- Carries an elbow cable gland where one 4 mm lead enters a robot's deck, so that gland and lead can be taken out together from above.
- Gland: M16 × 1 thread, 8 mm long, with a 19 mm hexagon above and a lock nut below, 19 mm across flats and 2.5 mm thick.
- Deck: flat aluminium, 2 mm thick, with a 25 mm hole for the gland (datum: its centre). M3 threads in the deck at 27 mm to one side, 12 mm either way from the centre line.
- The lead goes on to a turning turret and tugs lightly at the gland.
- Dusty building site, under cover.
- Five needed a year.

The lock nut measures 21.9 mm over its corners, so it passes the 25 mm deck hole. That makes service simple: undo two screws, and plate, gland and nut lift off with the lead still gripped, and no spanner has to reach under the deck.

The plate is 52 × 40 mm, laser-cut from 2 mm 5052. It takes 2 mm of the gland's 8 mm thread, which leaves plenty for the nut. The gland sits in a 16.2 mm hole, 11 mm off the plate's middle, and the plate covers the deck hole by 2.5 mm at its narrowest side.

Both screws stand on the other side, in 3.4 mm holes. There they clear the gland's hexagon and leave room for a spanner. Two are enough for the light tug of one thin lead. The 6 mm corner radii leave no points for the moving lead to catch on. The laser leaves the edges square, so deburr them all round, the holes too, before the plate is fitted.

The part in CadQuery (millimetres):

```python
"""Inlet plate. The origin is the middle of its underside; the centre of the deck hole lies at x = -11, y = 0."""

import cadquery as cq

CLEAR = {2: 2.4, 3: 3.4, 4: 4.5, 5: 5.5}
PANEL_T = 2
INLET_W = 52
INLET_L = 40
INLET_GLAND = -11
INLET_SCREWS = ((16, -12), (16, 12))
INLET_HOLE = 16.2

plate = (
    cq.Workplane("XY")
    .rect(INLET_W, INLET_L)
    .extrude(PANEL_T)
    .edges("|Z")
    .fillet(6)
)
plate = plate.cut(
    cq.Workplane("XY").center(INLET_GLAND, 0).circle(INLET_HOLE / 2).extrude(PANEL_T)
)
plate = plate.cut(
    cq.Workplane("XY").pushPoints(INLET_SCREWS).circle(CLEAR[3] / 2).extrude(PANEL_T)
)

result = plate
```
